Job: join a robot's vertical axis to the carriage of its horizontal axis, squarely and repeatably.

Datum: middle of the carriage's front face, x right, z up.
- Carriage: 56 wide, 48 high. M4 threads at x ±18, z ±20. Two 3 mm dowels stand out 4 mm at x -8, z ±20.
- Vertical module, in front: back face 48 wide and flat. M4 threads at x ±9, z 53 and x ±16.5, z -58. Two 3 mm dowels stand out 4 mm at x -16.5, z 8 and -46.
- Energy chain's plate: lies on top at z 76, with M4 clearance holes at x ±16.

The carriage is fitted first, then the module. The module's screws go in from behind, above and below the carriage. Module and tool weigh 9 kg and put about 6 N m on the joint. Yearly need: 60.

Two hole patterns and two pairs of dowels must agree, so I mill a flat plate of 6061-T6 and ream all four dowel holes in one set-up. They are 3.02 mm and go right through.

The plate is 52 wide, 144 high and 8 thick. It reaches from z -68, past the module's lower screws, up to the chain plate at z 76.

The carriage screws sit in counterbores 4.5 mm deep. Their 4 mm heads lie 0.5 below the surface, so the module seats flat over them. That leaves 3.5 mm under each head. The module's screws use plain 4.5 mm holes.

Two M4 threads, 9 mm deep, enter the top edge with 2 mm of metal on each side.

With the holes at z 20 taken out, 34 mm of width remains. Then 6,000 N mm / (34 x 8²/6) gives about 17 MPa, which is low for this alloy.

The part in build123d (millimetres):

```python
"""Z adapter. Between the Y carriage and the back of the Z module; its origin is the middle of that carriage."""

import math
from types import SimpleNamespace as Sizes
from build123d import *

RIGHT, LEFT, BACK, FRONT, UP, DOWN = (1, 0, 0), (-1, 0, 0), (0, 1, 0), (0, -1, 0), (0, 0, 1), (0, 0, -1)
SIDES = (-1, 1)
CUT = Mode.SUBTRACT
COARSE = {2.5: 0.45, 3: 0.5, 4: 0.7, 5: 0.8, 6: 1, 8: 1.25, 10: 1.5}
CLEAR = {2.5: 2.9, 3: 3.4, 4: 4.5, 5: 5.5, 6: 6.6, 8: 9}
COUNTERBORE = {2.5: 5, 3: 6, 4: 7.5, 5: 9.5, 6: 11, 8: 14}
DOWEL = Sizes(length=10, proud=4, fit=0.02)  # pressed into one piece and a slip fit in the other
BEAM_TOP = 968
WIDE = Sizes(
    name="Wide", half=30, shoulder=28.5, ledge=24, top=46, high=50, table=56, cover=40, throat=20, lip=17, axis=31,
    ports=[(24, 36), (25, 16)], port_d=4, foot=25, block=24, collar=0, mount=49, mount_half=30, mount_high=61,
    screw=12, journal=8, fine=1, lock=(16, 13), stub=6, bearing=(8, 22, 7), floating=(8, 16, 5), clip=6, coupling=27, access=RIGHT,
    abutment=17, retainer=36, retainer_pcd=29, clamp=10, bumper=10.5,
    nut=22, nut_l=34, flange=37, flange_t=6, nut_bolt=4, nut_pcd=29, slider=60.4, slider_pitch=86, slider_holes=28, slider_screw=25,
    carriage=154, wings=124, passage=16, cap=22, taper=1, table_bolt=5, table_x=25.3, table_rows=(-50, 23, 41), dowel=4, dowel_at=-12, cover_bolt=10,
    frame=60, pilot=50, pcd=70, motor_bolt=5, motor_flange=8, shaft=14, shaft_l=30)
SLIM = Sizes(
    name="Slim", half=24, shoulder=22.5, ledge=19.5, top=40, high=44, table=50, cover=31, throat=17, lip=14, axis=30,
    ports=[(19.75, 31), (16.5, 4)], port_d=3, foot=16.5, block=26, collar=16, mount=51, mount_half=24, mount_high=50,
    screw=10, journal=6, fine=0.75, lock=(12.5, 10), stub=5, bearing=(6, 17, 6), floating=(6, 13, 5), clip=5, coupling=19, access=DOWN,
    abutment=13.5, retainer=30, retainer_pcd=23.5, clamp=6.5, bumper=9,
    nut=20, nut_l=28, flange=32, flange_t=5, nut_bolt=3, nut_pcd=26, slider=46.1, slider_pitch=47, slider_holes=15, slider_screw=8,
    carriage=86, wings=56, passage=12, cap=22, taper=3, table_bolt=4, table_x=20, table_rows=(-18, 18), dowel=3, dowel_at=-8, cover_bolt=7,
    frame=38, pilot=30, pcd=45, motor_bolt=3, motor_flange=5, shaft=8, shaft_l=25)
BLOCK_FEET = [(-9, -SLIM.block / 2), (9, -SLIM.block / 2)]
PAD_T = 6
X_AT = Vector(-7, 152, BEAM_TOP + PAD_T)
Y = Sizes(name="Y", kind=SLIM, length=432, at=294, stroke=(-230, 70), lead=10, motor=68, encoder=38, sensor_side=1, plug=LEFT,
          feet=(60, 220, 380), dowels=(30, 350), spare=(16, 104, 377, 400), bumpers=("Bumper", "Long bumper"),
          sockets={"power": (0, 25, UP), "encoder": (0, 8, FRONT)})
Z = Sizes(name="Z", kind=SLIM, length=216, at=116, stroke=(-58, 42), lead=5, motor=102, encoder=38, sensor_side=1, plug=DOWN,
          feet=(98,), dowels=(32, 86), spare=(18, 56), bumpers=("Bumper", "Medium bumper"),
          sockets={"power": (-4.5, 32, UP), "encoder": (5.5, 8, UP), "brake": (6.5, 62, UP)})
SADDLE_T = 8
SADDLE_Z = X_AT.Z + WIDE.table
SADDLE_TOP = SADDLE_Z + SADDLE_T
Y_AT = Vector(10, 564, SADDLE_TOP + 1 + SLIM.half)
Z_PLATE = Sizes(wide=52, wall=8, under=995)
HEAD_X = Y_AT.X + Y.at
Z_AT = Vector(HEAD_X, Y_AT.Y - SLIM.table - Z_PLATE.wall, 1103)
LINK = Sizes(pitch=15, high=18, wide=48, wall=2, play=0.2, pin=4, bar=8, tongue=(12, 28), tie_bar=12, tie=17.5, lane=8, bolts=[(20, -14), (20, 14)], back=6, swing=32)
CHAIN_LIFT = 0.3
X_TROUGH = Sizes(y=(280, 860), floor=938, left=-150, bolts=(320, 520, 720))
Y_TROUGH = Sizes(x=(150, 412), floor=1019, wide=60, bolts=(170, 270, 360), bolt_z=1032)
X_CHAIN = Sizes(name="X", start=(-120, 320, X_TROUGH.floor + CHAIN_LIFT + LINK.high / 2), way=BACK, lying=31, bend=12, links=52, fixed=22)
Y_CHAIN = Sizes(name="Y", start=(257, 607, Y_TROUGH.floor + CHAIN_LIFT + LINK.high / 2), way=RIGHT, lying=9, bend=13, links=27, fixed=1)
TOW_PLATE_T = 4.76
TOW_PLATE_BOLTS = (-16, 16)


def facing(point, way, along=None):
    """A place whose z points that way, and whose x lies along."""
    return Plane(point, x_dir=along, z_dir=way).location


def about(half, middle=0):
    return middle - half, middle + half


def block(x, y, z, mode=Mode.ADD):
    with Locations((min(x), min(y), min(z))):
        Box(*(abs(b - a) for a, b in (x, y, z)), align=Align.MIN, mode=mode)


def bosses(spots, way, d, length, mode=Mode.ADD):
    with Locations(*[facing(spot, way) for spot in spots]):
        Cylinder(d / 2, length, align=(Align.CENTER, Align.CENTER, Align.MIN), mode=mode)


def holes(spots, way, d, depth):
    bosses(spots, way, d, depth, CUT)


def tapped(spots, way, d, depth):
    """Blind threads, drilled two pitches deeper."""
    holes(spots, way, d, depth)
    holes(spots, way, round(d - COARSE[d], 2), depth + 2 * COARSE[d])


def counterbored(spots, way, d, depth, grip):
    """Holes for cap screws that leave grip under the head."""
    holes(spots, way, CLEAR[d], depth)
    holes(spots, way, COUNTERBORE[d], depth - grip)


def dowel_holes(spots, way, d, depth=DOWEL.proud + 0.5, fit=DOWEL.fit):
    """Reamed to depth, and drilled 0.8 deeper; this plate's are as deep as it is thick, and so go right through."""
    holes(spots, way, d + fit, depth)
    holes(spots, way, d - 0.2, depth + 0.8)


def table_bolts(k):
    return [(side * k.table_x, y) for side in SIDES for y in k.table_rows]


def table_dowels(k):
    return [(side * k.table_x, k.dowel_at) for side in SIDES]


def base_dowels(axis):
    return [(axis.kind.foot, y) for y in axis.dowels]


def chain_angles(chain, travel=0):
    """How far each link is turned up from the trough when the axis has moved by travel."""
    lying = chain.lying + travel / 2 / LINK.pitch
    return [min(max(180 / chain.bend * (n - lying + 0.5), 0), 180) for n in range(chain.links)]


def chain_pins(chain):
    """The place of each pin in the product, from the fixed end to the moving one."""
    pins = [Vector(chain.start)]
    for angle in map(math.radians, chain_angles(chain)):
        pins.append(pins[-1] + (Vector(chain.way) * math.cos(angle) + Vector(UP) * math.sin(angle)) * LINK.pitch)
    return pins


X_TOW, Y_TOW = (chain_pins(c)[-1] - Vector(c.way) * LINK.bolts[0][0] - Vector(UP) * LINK.high / 2 for c in (X_CHAIN, Y_CHAIN))


def module_feet(axis):
    """The mounting threads of a slim module, across and along."""
    return BLOCK_FEET + [(side * SLIM.foot, y) for y in axis.feet for side in SIDES]


Z_PLATE_TOP = Y_TOW.Z - TOW_PLATE_T

p, top = Z_PLATE, Z_PLATE_TOP - Y_AT.Z
with BuildPart() as plate:
    block(about(p.wide / 2), (-p.wall, 0), (p.under - Y_AT.Z, top))
    counterbored([(along, -p.wall, across) for across, along in table_bolts(SLIM)], BACK, 4, p.wall, 3.5)
    holes([(across, 0, Z_AT.Z - along - Y_AT.Z) for across, along in module_feet(Z)], FRONT, CLEAR[4], p.wall)
    tapped([(x, -p.wall / 2, top) for x in TOW_PLATE_BOLTS], DOWN, 4, 9)
    dowel_holes([(along, 0, -across) for across, along in table_dowels(SLIM)], FRONT, SLIM.dowel, p.wall)
    dowel_holes([(-across, 0, Z_AT.Z - along - Y_AT.Z) for across, along in base_dowels(Z)], FRONT, SLIM.dowel, p.wall)

result = plate.part
```
